- Closes a 400 V converter's top, 45 below the cover's edge; takes its cables and lets air out.
- Datum: centre line x, depth from wall, height above the inner face.
- Chassis below: M4 at x ±221, depths 32, 140. Hoist eyes M6: x ±222, depth 76.
- Cover sides 477.6 apart, front at depth 188.8; front corners bevelled, from x ±199.7 at the front to the sides at depth 166.2. M5 screws at height 29.5, depths 16, 112.
- Five live bars 16 × 2 pass through, pitch 26, centre x 105, depth 116; 5.5 air.
- Terminal block, M4: x 31, 179, depth 87. Its hood, M4: x 16, 194, depth 93; together they cover x 9–201, depth 48–140.
- Magnetic core below, M4: x 16, 194, depth 116.
- Signal plugs 43 × 12 and 17 × 12: x −163, −125, depth 139.6.
- M6 earth stud, left side.
- Air duct below: depth 3–86. Openings under 12 wide.

Air may leave only over the duct, and the terminal block covers part of that. One row of 53 slots therefore spans the plate at depths 11 to 47, and a second row of 27 stays left of the block. All are 5 × 36 mm with 3 mm webs, from one turret tool, in 1.5 mm galvanised steel.

A single window of 133 × 18 passes all five bars. The outer bars keep 6.5 mm to its ends and every bar has 8 mm front and back.

The side ears turn up 38.5 mm into the recess. They hold the pressed nuts for the cover, and the left one also holds the earth stud, where a lug can be reached from above. Bare zinc joins that stud to the chassis.

Plug openings are 45 × 15 and 20 × 15, so that the plugs enter without rubbing. The 7 mm hoist holes let the eye bolts pass to threads in the chassis, so the plate itself carries no lifting load.

The part in build123d (millimetres):

```python
"""Top plate."""

from math import radians, tan
from build123d import *

T, BEND_R, PLAY = 1.5, 1.5, 0.2  # all steel sheet but the cover
KNEE = T + BEND_R
WIDTH = 480
DEPTH = 190
COVER_T = 1.2
BEVEL = 40
BEVEL_ANGLE = 30
COVER_SCREW_END, COVER_SCREW_DEPTHS = 17, (16, 112)
RECESS, EAR_END = 45, 8
EAR_X, EARTH_DEPTH = WIDTH / 2 - COVER_T - PLAY, 50
CHASSIS_X = 233
BACK = 1.5
LIP = 10
EAR_DEPTH, LIP_X = 150, 185
END_SCREWS = [(s * (CHASSIS_X - 12), -depth) for s in (-1, 1) for depth in (32, 140)]
LIFTING_NUTS = [(s * (CHASSIS_X - 11), -76) for s in (-1, 1)]  # for M6 eye bolts, over the centre of mass
VENT, VENT_PITCH = (5, 36), (8, 39)
OUTLETS = [((0, -29), 53, 1), ((-104, -68), 27, 1)]  # middle, columns, rows; over the duct only
DUCT = 86
MODULE_H = 17
BLOCK_X, BLOCK_DEPTH, WAYS, WAY_PITCH = 105, 87, 5, 26
BARRIER = 3
CAP_W = 12
BLOCK_W = WAYS * WAY_PITCH + BARRIER
BLOCK_SCREW_X = BLOCK_W / 2 + 7.5
BAR_T = 2
GUARD_T = 3
GUARD_FOOT = 14
GUARD_X = BLOCK_W / 2 + CAP_W + 0.5 + GUARD_T
GUARD_SCREWS = [(s * (GUARD_X + GUARD_FOOT / 2), -6) for s in (-1, 1)]
EMC_SCREW_X = 89
BOARD = DUCT + MODULE_H
BOARD_T = 2
POST_H = 10
BOARD_FACE = BOARD + BOARD_T
POST_TOP = BOARD_FACE + POST_H
BAR_DEPTH = POST_TOP + BAR_T / 2
CONTROL_X = -149
HAT_H = 36
CONTROL_T = 1.6
CONTROL = DUCT + HAT_H + 10
CONTROL_FACE = CONTROL + CONTROL_T
SIGNAL_PITCH = 5.08
SIGNAL_H = 12
CT_X, CT_WAYS, CT_LOCK, BUS_X, BUS_WAYS = -14, 6, 5, 24, 3  # screw flanges lock the transformers' plug
CLINCH = {4: (5.4, 7.9, 2), 5: (6.4, 8.7, 2), 6: (8.7, 11, 4)}  # shank, body, height


def side(x, depth, z):
    """A place on a side, its z axis pointing outward."""
    return Plane((x, -depth, z), x_dir=(0, 1, 0), z_dir=(x, 0, 0)).location


def case_line(inset, start):
    """Sides, bevels and front in plan, inset from the cover's outside, from the depth start."""
    x = WIDTH / 2 - inset
    heel = DEPTH - BEVEL * tan(radians(BEVEL_ANGLE)) - inset * tan(radians(45 - BEVEL_ANGLE / 2))
    toe = WIDTH / 2 - BEVEL - inset * tan(radians(BEVEL_ANGLE / 2))
    right = [(toe, inset - DEPTH), (x, -heel), (x, -start)]
    return [(-x, y) for x, y in reversed(right)] + right


def folded(plane, middle, start, end, t=T, r=BEND_R):
    """Bent sheet: its middle line in a plane, drawn from start to end along the plane's normal."""
    here, *points = map(Vector, middle)
    with BuildPart() as sheet:
        with BuildSketch(plane.offset(start)):
            with BuildLine():
                for corner, after in zip(points, points[1:]):
                    way_in, way_out = (corner - here).normalized(), (after - corner).normalized()
                    setback = (r + t / 2) * tan(radians(way_in.get_angle(way_out) / 2))
                    leg = Line(here, corner - way_in * setback)
                    here = corner + way_out * setback
                    TangentArc(leg @ 1, here, tangent=way_in)
                Line(here, points[-1])
            trace(line_width=t)
        extrude(amount=end - start, dir=plane.z_dir)
    return sheet.part


def end_plate(vents, recess):
    """Closes one end of the case. Its ears take the cover screws; z = 0 is its inner face."""
    x, rear, front = EAR_X - T / 2, BACK + T + 0.5, DEPTH - COVER_T - 0.5
    slots = [Pos(middle) * at for middle, *count in vents for at in GridLocations(*VENT_PITCH, *count)]
    with BuildPart() as plate:
        with BuildSketch():
            Polygon(*case_line(COVER_T + PLAY + KNEE, rear + KNEE), align=None)
            with Locations((0, -DEPTH)):
                Rectangle(WIDTH, 2 * (DEPTH - front + KNEE), mode=Mode.SUBTRACT)
            with Locations(slots):
                SlotOverall(VENT[1], VENT[0], rotation=90, mode=Mode.SUBTRACT)
        extrude(amount=T)
        for s, y in ((-1, T / 2 - front), (1, -rear - T / 2)):
            add(folded(Plane.XZ, [(s * x, T + recess - EAR_END), (s * x, T / 2), (s * (x - 6), T / 2)], rear + KNEE, EAR_DEPTH))
            add(folded(Plane.YZ, [(y, -LIP), (y, T / 2), (y - s * 6, T / 2)], -LIP_X, LIP_X))
        with Locations([side(EAR_X, depth, T + recess - COVER_SCREW_END) for depth in COVER_SCREW_DEPTHS]):
            Hole(CLINCH[5][0] / 2)
        with Locations(END_SCREWS):
            Hole(4.8 / 2)
    return plate.part


with BuildPart() as plate:
    add(end_plate(OUTLETS, RECESS))
    with BuildSketch():
        with Locations((BLOCK_X, -BAR_DEPTH)):
            Rectangle(BLOCK_W, BAR_T + 16)  # 6.5 of air round the bars
            with GridLocations(2 * EMC_SCREW_X, 0, 2, 1):
                Circle(4.8 / 2)
        with Locations((BLOCK_X, -BLOCK_DEPTH)), Locations((-BLOCK_SCREW_X, 0), (BLOCK_SCREW_X, 0), *GUARD_SCREWS):
            Circle(CLINCH[4][0] / 2)
        with Locations(LIFTING_NUTS):
            Circle(7 / 2)
        for x, ways, lock in ((CT_X, CT_WAYS, CT_LOCK), (BUS_X, BUS_WAYS, 0)):
            with Locations((CONTROL_X + x, -CONTROL_FACE - SIGNAL_H / 2)):
                Rectangle(round(ways * SIGNAL_PITCH) + 2 * lock + 5, SIGNAL_H + 3)
    extrude(amount=T, mode=Mode.SUBTRACT)
    with Locations(side(-EAR_X, EARTH_DEPTH, T + RECESS - COVER_SCREW_END)):
        Hole(6 / 2, depth=T)

result = plate.part
```
